Each side of a prosthetic hand's wrist hinge needs a bearing, 400 a year in all. The datum is the outer face of the cuff's arm. The arm is nylon, 3.2 mm thick, with a reamed 7 mm hole whose mouth is chamfered by 0.3 mm; its rounded head is 16 mm across. The hand's lug runs parallel to that face, 0.5 mm outside it, and must not rub on the arm. From the lug a stainless steel journal, 4.85 mm in diameter, reaches to the arm's inner face. It has a flange flush with the lug, 15 mm across with two flats 11 mm apart.

The hinge swings through 55° about 100,000 times between overhauls, with up to 155 N across each journal. There is sweat, water and dust, and nobody will oil it.

Without oil, and wet, I choose acetal on the stainless journal. The load is modest: 155 N on 4.85 × 3.7 mm is under 9 MPa, at the slow speed of a wrist.

One flanged bush does both jobs. The flange fills the 0.5 mm between arm and lug, and is 11 mm across, so it bears well inside the arm's 16 mm head. The body is 7.08 mm, a press of 0.08 mm in the reamed seat, with a 0.3 mm chamfer to start it. Pressing closes the 5 mm bore by about 0.06 mm, which leaves some 0.09 mm of play on the journal. The body ends flush with the arm's inner face. Body and bore are turned in one chucking, so they run true, and the bush is parted off behind its flange.

The model, in build123d:

```python
"""Wrist bush. Its flange, below z = 0, lies between the cuff's arm and the shell's lug."""

from build123d import *

BUSH_PRESS = 0.08
LEAD_IN = 0.3  # chamfer on turned ends and on the mouths of their seats
ARM_T = 3.2
BUSH_D, BUSH_BORE, BUSH_FLANGE, THRUST_T = 7, 5, 11, 0.5

r, bore, flange = (BUSH_D + BUSH_PRESS) / 2, BUSH_BORE / 2, BUSH_FLANGE / 2
with BuildPart() as bush:
    with BuildSketch(Plane.XZ):
        Polygon((bore, -THRUST_T), (flange, -THRUST_T), (flange, 0), (r, 0), (r, ARM_T - LEAD_IN), (r - LEAD_IN, ARM_T), (bore, ARM_T), align=None)
    revolve(axis=Axis.Z)

result = bush.part
```
